Motors are sent out as parcels with a ground shaft end sticking out. This part shields that end from knocks and dirt until the customer fits a pulley or coupling.

- Shaft: 22 mm diameter, 49 mm from its tip to a shoulder.
- A key, 6 mm wide and 40 mm long, is already fitted. It begins 2.5 mm from the tip and stands 2.5 mm above the shaft.
- The part must go on and come off by hand, without tools, and stay on in transit and on the shelf.
- It must not mark the ground surface.
- Nothing limits its outside beyond ordinary packing.
- 6,000 are needed a year.

A soft, springy plastic can't scratch ground steel, so I mould the sleeve in LDPE, closed at the end. It covers 48 mm, which stops it 1 mm short of the shoulder. The walls are a little over 1 mm thick and the end is 1.2 mm.

A channel along one side makes room for the key. It keeps the wall even, where a round sleeve big enough for the key would hang loose on the shaft.

Gripping the whole length would make the sleeve hard to pull off. Only the first 3 mm under the closed end is tight: its bore is 21.6 mm and stretches over the 22 mm shaft. Beyond a 2 mm taper there is 0.15 mm of clearance a side, which widens toward the mouth with 0.6° of draft. The draft also lets the moulding off its core.

CAD program (CadQuery, mm):

```python
"""Shaft protector."""

import math
import cadquery as cq

SHAFT_D = 22
KEY_W = 6
KEY_DEPTH = 3.5
PROTECTOR_L, PROTECTOR_WALL, PROTECTOR_GRIP, PROTECTOR_DRAFT = 48, 1.2, 3, 0.6
PROTECTOR_PLAY, PROTECTOR_FIT = 0.15, 0.4  # a band under its end stretches over the shaft


def lean(height, angle):
    return height * math.tan(math.radians(angle))


def bored_out(line):
    """Something round and solid, from its outer line as (radius, height)."""
    return (
        cq.Workplane("XZ")
        .polyline([(0, line[0][1]), *line, (0, line[-1][1])])
        .close()
        .revolve(360, (0, 0, 0), (0, 1, 0))
    )


def key_channel(over, top, edge=0):
    """The key's outline, grown by over at the top and widening toward the protector's mouth."""
    grown = over + lean(PROTECTOR_L + top, PROTECTOR_DRAFT)
    outline = (
        cq.Sketch()
        .rect(KEY_W + 2 + 2 * grown, KEY_W + 2 * grown)
        .vertices()
        .fillet(0.2 + grown)
    )
    channel = (
        cq.Workplane("XY", origin=(KEY_DEPTH - SHAFT_D / 2 - KEY_W / 2 + 1, 0, -PROTECTOR_L))
        .placeSketch(outline)
        .extrude(PROTECTOR_L + top, taper=PROTECTOR_DRAFT)
    )
    if edge:
        channel = channel.faces(">Z").edges().fillet(edge)
    return channel


def protector_room():
    grip, free = (SHAFT_D - PROTECTOR_FIT) / 2, SHAFT_D / 2 + PROTECTOR_PLAY
    room = bored_out([
        (grip, 0),
        (grip, -PROTECTOR_GRIP),
        (free, -PROTECTOR_GRIP - 2),
        (free + lean(PROTECTOR_L - PROTECTOR_GRIP, PROTECTOR_DRAFT), -PROTECTOR_L),
    ])
    return room.union(key_channel(PROTECTOR_PLAY, 0))


top = SHAFT_D / 2 + PROTECTOR_WALL
sleeve = (
    bored_out([
        (top, PROTECTOR_WALL),
        (top + lean(PROTECTOR_L + PROTECTOR_WALL, PROTECTOR_DRAFT), -PROTECTOR_L),
    ])
    .faces(">Z")
    .edges()
    .fillet(0.8)
    .union(key_channel(PROTECTOR_WALL + PROTECTOR_PLAY, PROTECTOR_WALL, 0.7))
    .cut(protector_room())
)

result = sleeve
```
